- Hangs a drone's stabilised camera from four rubber dampers, carries its control board and limits its roll.
- Datum: roll axis at the roll motor's rear face; x left, y aft, z up.
- Dampers: necks 3.6 mm across and 1 mm long, lower ends at z 16.8, x ±15.5, y -10.6 and 7.9.
- Motor: 14 mm, ahead of the datum; M1.6 threads 1.9 deep at z ±4.2. Its lead leaves at x -3.6, plug attached.
- Board: 23.6 x 29, 1 mm thick, underside z 18, y -17.6 to 11.4; 1.8 mm holes at x ±9, y 8.6, for thread-forming screws 1.4 x 5.
- Cable socket 12 x 3.2, centred at x 14.1, y -0.6, top at z 16.8.
- Rolling yoke: flat top at z 8.4, y -8.6 to -3.6; free to 30 degrees each way, stopped by 35.
- Fixed plate at y 14.5; stay 2 mm clear.
- Load: 2.5 N, 18 mm ahead, in a 10 g landing.
- 20,000 yearly.

A plate, an upright and a stop are needed in fixed relation, so I mould them as one PC-ABS piece. It parts at the plate, with one slide ahead of the upright and one behind.

The plate is 1 mm thick to suit the dampers' necks, with a broad eye round each hole. A strut between the two left eyes carries the cable socket's outer end.

The upright holds the motor. Two gussets behind it brace it against the 45 N·mm of a hard landing. Counterbores leave 1.3 mm under the screw heads, so M1.6 x 3 screws reach 1.7 mm into the motor. The lead's slot is open at the side, so the plug stays on.

A hollow block under the plate stops the roll. Its lower edges, 3.3 mm off centre and 12.2 mm above the axis, meet the yoke's top at 33 degrees. The board stands on two screw bosses and two small rests, 0.2 mm clear of the plate.

CAD program (build123d, mm):

```python
"""Gimbal mount. The brief's datum lies at x 0, y -35.4, z 18 here; the axes point the same ways."""

from functools import cache
from math import atan2, cos, radians, tan
from build123d import *

WALL = 1.0
COVE = WALL / 2  # the radius of the mouldings' inside corners
SCREW_L = 5
PILOT_D = 1.1
BOSS_D = 3.0
GIMBAL = Pos(0, -53.5, 18)
SERVO_R, SERVO_L, SERVO_CIRCLE, ROLL_FACE = 7, 6.6, 4.2, 11.5
SERVO_GRIP, SERVO_SINK = 1.3, 3.9  # the wall under the heads of the roll motor's screws, and their counterbores (DIN 974)
MOUNT_Y = GIMBAL.position.Y + ROLL_FACE + SERVO_L
MOUNT_Z, STOP_Z, STOP_Y, STOP_X, STOP_STUD = 34.8, 30.2, -41.5, 6, (32.6, 1.6)
DAMPERS = [(side * 15.5, y) for y in (-46, -27.5) for side in (1, -1)]
DAMPER_NECK = 3.6
EYE_R = 3.7
GIMBAL_BOARD_Z = 36
GIMBAL_BOARD_X = 11.8
GIMBAL_BOARD_SCREWS = [(9, -26.8), (-9, -26.8)]
BOTH = (1, -1)


def slope(angle):
    return tan(radians(angle))


def block(x0, x1, y0, y1, z0, z1):
    return Solid.make_box(abs(x1 - x0), abs(y1 - y0), abs(z1 - z0), Plane((min(x0, x1), min(y0, y1), min(z0, z1))))


def post(x, y, z0, z1, d, draft=0.0):
    """A round post of diameter d at z0; it grows toward z1 by the draft."""
    plane, high = Plane((x, y, z0), x_dir=(0.6, 0.8, 0), z_dir=(0, 0, z1 - z0)), abs(z1 - z0)
    return Solid.make_cone(d / 2, d / 2 + high * slope(draft), high, plane) if draft else Solid.make_cylinder(d / 2, high, plane)


def outline(corners, inset=0.0):
    """A closed outline through corners (x, y, radius), moved inward by inset."""
    if sum(a[0] * b[1] - a[1] * b[0] for a, b in zip(corners, corners[1:] + corners[:1])) < 0:
        corners = corners[::-1]
    points, turns = [Vector(x, y) for x, y, _ in corners], []
    for k, here in enumerate(points):
        come, go = (here - points[k - 1]).normalized(), (points[(k + 1) % len(points)] - here).normalized()
        turn = atan2(come.cross(go).Z, come.dot(go))
        inward = Vector(-(come + go).Y, (come + go).X).normalized()
        here, hand = here + inward * (inset / cos(turn / 2)), 1 if turn > 0 else -1
        r = max(corners[k][2] - hand * inset, 0.15) if corners[k][2] else 0
        reach = r * abs(tan(turn / 2))
        turns.append((here - come * reach, here + inward * (hand * r * (1 / cos(turn / 2) - 1)), here + go * reach, r))
    edges = []
    for k, (start, middle, end, r) in enumerate(turns):
        edges += [Edge.make_three_point_arc(start, middle, end)] if r else []
        edges += [Edge.make_line(end, turns[(k + 1) % len(turns)][0])]
    return Wire(edges)


def oblong(x, y, width, length, r=0.0):
    return [(x + i * width / 2, y + j * length / 2, r) for i, j in ((-1, -1), (1, -1), (1, 1), (-1, 1))]


def sharp(points):
    return [(x, y, 0) for x, y in points]


def stack(corners, levels, plane=Plane.XY):
    """A ruled loft of an outline through levels (height, inset) over a plane."""
    return Solid.make_loft([plane.offset(h) * outline(corners, inset) for h, inset in levels], ruled=True)


def drafted(corners, h0, h1, draft=1.0, plane=Plane.XY):
    """An outline at h0 that narrows toward h1 by the draft."""
    return stack(corners, [(h0, 0), (h1, abs(h1 - h0) * slope(draft))], plane)


def prism(corners, h0, h1, plane=Plane.XY, inset=0.0):
    return Solid.extrude(Face(plane.offset(h0) * outline(corners, inset)), plane.z_dir * (h1 - h0))


def creases(part, where, way):
    """A part's sharp edges whose middles lie where the test holds: the hollow ones (-1), or the proud ones (1) of a room that is to be cut out."""
    sides, found = {}, []
    for face in part.faces():
        for edge in face.edges():
            sides.setdefault(edge, []).append(face)
    for edge, faces in sides.items():
        if len(faces) == 2 and where(middle := edge @ 0.5):
            first, second = (face.normal_at(middle) for face in faces)
            found += [edge] if way * first.cross(second).dot(edge % 0.5) > 0.3 else []
    return found


def left_right(*shapes):
    return [*shapes, *(s.mirror(Plane.YZ) for s in shapes)]


def along_y(x, z, y0, y1, d, draft=0.0):
    return Rot(-90, 0, 0) * post(x, -z, y0, y1, d, draft)


REAR = Plane((0, 0, 0), x_dir=(-1, 0, 0), z_dir=(0, 1, 0))  # seen from the tail: across, up, and heights along +y


def pilot(x, y, z, way, depth):
    """A core hole for a thread-forming screw, from the boss's face at z."""
    return post(x, y, z - 0.2 * way, z + depth * way, PILOT_D + 0.04, -0.55)


SERVO_HOLES = [(0, s * SERVO_CIRCLE) for s in BOTH]


def mount_plan():
    (x, front), (_, back) = DAMPERS[0], DAMPERS[2]
    out, waist = x + EYE_R, GIMBAL_BOARD_X + 0.4
    half = [(out, front - EYE_R - 0.2, EYE_R), (out, front + EYE_R, EYE_R - 0.3), (waist, front + EYE_R + 0.8, 2), (waist, back - EYE_R - 0.8, 2), (out, back - EYE_R, EYE_R - 0.3), (out, back + EYE_R + 0.2, EYE_R)]
    return half + [(-x, y, r) for x, y, r in half[::-1]]


def mount_web():
    """The upright that carries the roll motor, without the motor's flat seat."""
    axis = GIMBAL.position.Z
    web = drafted(oblong(0, MOUNT_Y + 0.92, 15.2, 1.7), MOUNT_Z + 0.5, axis - 8, 0.55)
    return web & prism([(-9, MOUNT_Z + 1, 0), (-7.2, axis - 7.2, 6.6), (7.2, axis - 7.2, 6.6), (9, MOUNT_Z + 1, 0)], -MOUNT_Y - 3, -MOUNT_Y + 1, Plane.XZ)


def mount_holes():
    """For the roll motor's two screws, and an open slot that its lead is laid into."""
    slot = prism(oblong(SERVO_CIRCLE + 2.5, GIMBAL.position.Z, 8, 1.8, 0.85), MOUNT_Y - 1, MOUNT_Y + 1.9, REAR)
    return [slot, *(along_y(x, GIMBAL.position.Z + z, MOUNT_Y - 1, MOUNT_Y + 1.9, 1.8) for x, z in SERVO_HOLES)]


def stop_hollow(grow=0.0):
    levels = [(MOUNT_Z + WALL + 0.1, -grow), (STOP_Z + 2.6, 0.1 - grow), (STOP_Z + 1.2 - grow, 1.5)]
    return stack(oblong(0, (STOP_Y + 1.1 + MOUNT_Y) / 2, 2 * STOP_X - 2.3, MOUNT_Y - STOP_Y - 1.1, COVE + 0.1), levels)


@cache
def make_gimbal_mount():
    axis, top = GIMBAL.position.Z, MOUNT_Z + WALL
    with BuildPart() as mount:
        add([prism(mount_plan(), MOUNT_Z, top), mount_web(), along_y(0, axis, MOUNT_Y, MOUNT_Y + 1, 12.4)])
        add(block(DAMPERS[0][0] + 0.9, DAMPERS[0][0] + 3.1, DAMPERS[0][1] + 1, DAMPERS[2][1] - 1, MOUNT_Z, top))  # carries the connector's outer end
        # gussets
        gusset = prism(sharp([(MOUNT_Y + 1, MOUNT_Z + 0.5), (MOUNT_Y + 8, MOUNT_Z + 0.5), (MOUNT_Y + 1, axis)]), 0, 9, Plane.YZ)
        add(left_right(gusset & drafted(oblong(5.4, MOUNT_Y + 4, 1.25, 12), MOUNT_Z + 0.5, axis, 0.55)))
        # the block over the yoke stops the roll
        stop = prism(sharp([(-STOP_X, top - 0.2), (-STOP_X + 0.1, STOP_Z + 1.8), (-3.3, STOP_Z), (3.3, STOP_Z), (STOP_X - 0.1, STOP_Z + 1.8), (STOP_X, top - 0.2)]), -MOUNT_Y - 0.8, -STOP_Y + 1, Plane.XZ)
        add(stop & drafted(oblong(0, STOP_Y + 5, 20, 10), top, STOP_Z - 1, 1))
        fillet(creases(mount.part, lambda p: abs(p.X) < GIMBAL_BOARD_X and p.Z > axis + SERVO_R, -1), COVE)
        add(stop_hollow(), mode=Mode.SUBTRACT)
        add(along_y(0, STOP_STUD[0], STOP_Y + 0.4, STOP_Y - 0.25, STOP_STUD[1]))
        # the gimbal board's bosses and rests
        add([post(x, y, GIMBAL_BOARD_Z, MOUNT_Z + 0.5, BOSS_D + 0.2) for x, y in GIMBAL_BOARD_SCREWS])
        add([post(x, y, GIMBAL_BOARD_Z - SCREW_L - 0.6, MOUNT_Z + 0.5, BOSS_D + 0.1, 0.7) for x, y in GIMBAL_BOARD_SCREWS])
        fillet(mount.edges(Select.NEW), COVE)
        add([post(s * 9, DAMPERS[0][1] - 1.5, GIMBAL_BOARD_Z, MOUNT_Z + 0.5, 1.6) for s in BOTH])
        add([pilot(x, y, GIMBAL_BOARD_Z, -1, SCREW_L - 0.4) for x, y in GIMBAL_BOARD_SCREWS], mode=Mode.SUBTRACT)
        add([post(x, y, MOUNT_Z - 1, top + 1, DAMPER_NECK) for x, y in DAMPERS], mode=Mode.SUBTRACT)
        add(mount_holes(), mode=Mode.SUBTRACT)
        add([along_y(x, axis + z, MOUNT_Y + SERVO_GRIP, MOUNT_Y + 3, SERVO_SINK) for x, z in SERVO_HOLES], mode=Mode.SUBTRACT)
    return mount.part


result = make_gimbal_mount()
```
